A young child holds a balance bike by two of these, one on each end of a wooden handlebar.

- Bar end: 22 x 22 mm with its edges rounded to 10 mm, straight for 97 mm, cut off square.
- Hand: up to 65 mm wide. It must not slip off either way.
- In a fall the child may land on the bar's end, so the end must be at least 40 mm across and the wood must not cut through. Up to 250 N can act on it.
- It must stay on without tools or glue, in rain, and must not twist in use.
- Safe for children's skin and mouths.

Quantity: 40,000 a year.

The grip has to stretch, hold by friction and cushion a fall, so it is injection moulded in thermoplastic rubber. The bore is 20.5 mm. The bar's rounded square is a tenth longer round its edge than that, so the rubber is stretched all round and grips it.

The hand's part is 28 mm across, with a 3.75 mm wall. It lies between a 40 mm collar at the inner end and a 52 mm knob at the outer one, with about 78 mm between them. The whole sleeve is 90 mm long and fits the bar's straight end.

The knob is 6 mm thick and stands round the last few millimetres of the bar, so it is backed by wood and cannot fold away. Over the square-cut end lies a dome 4.5 mm thick. All outer edges are rounded, which also helps the part out of the mould.

The part in FreeCAD (millimetres):

```python
"""Grip. The bar's end lies at z = 0; the grip opens toward -z."""

import math

import FreeCAD as App
import Part
from FreeCAD import Vector

KNOB_D, KNOB_T, KNOB_AT, DOME_D, DOME_H = 52, 6, -4.5, 35, 4.5
GRIP_D, GRIP_BORE, GRIP_L, COLLAR_D, COLLAR_T = 28, 20.5, 90, 40, 4  # the bore stretches 7% over the bar


def outline(corners):
    """A closed XZ profile through corners (x, z, radius), starting at a sharp one."""
    points = [Vector(x, 0, z) for x, z, radius in corners]
    edges = []
    last = points[0]
    for before, corner, after, (x, z, radius) in zip(points, points[1:], points[2:] + points[:1], corners[1:]):
        if radius == 0:
            edges.append(Part.LineSegment(last, corner).toShape())
            last = corner
            continue
        back = (before - corner).normalize()
        ahead = (after - corner).normalize()
        half = back.getAngle(ahead) / 2
        start = corner + back * (radius / math.tan(half))
        middle = corner + (back + ahead).normalize() * (radius / math.sin(half) - radius)
        end = corner + ahead * (radius / math.tan(half))
        edges.append(Part.LineSegment(last, start).toShape())
        edges.append(Part.Arc(start, middle, end).toShape())
        last = end
    edges.append(Part.LineSegment(last, points[0]).toShape())
    return Part.Face(Part.Wire(edges))


low = KNOB_AT - KNOB_T / 2
grip = outline([(0, 0, 0), (GRIP_BORE / 2, 0, 0), (GRIP_BORE / 2, -GRIP_L, 1), (COLLAR_D / 2, -GRIP_L, 1.5),
                (COLLAR_D / 2, COLLAR_T - GRIP_L, 1.5), (GRIP_D / 2, COLLAR_T - GRIP_L, 3), (GRIP_D / 2, low, 1.5),
                (KNOB_D / 2, low, 2.5), (KNOB_D / 2, low + KNOB_T, 3), (DOME_D / 2, 0, 0), (DOME_D / 2 - 0.5, DOME_H / 2, 1.5),
                (7, DOME_H, 50), (0, DOME_H, 0)]).revolve(Vector(0, 0, 0), Vector(0, 0, 1), 360)

result = grip
Part.show(result)
```
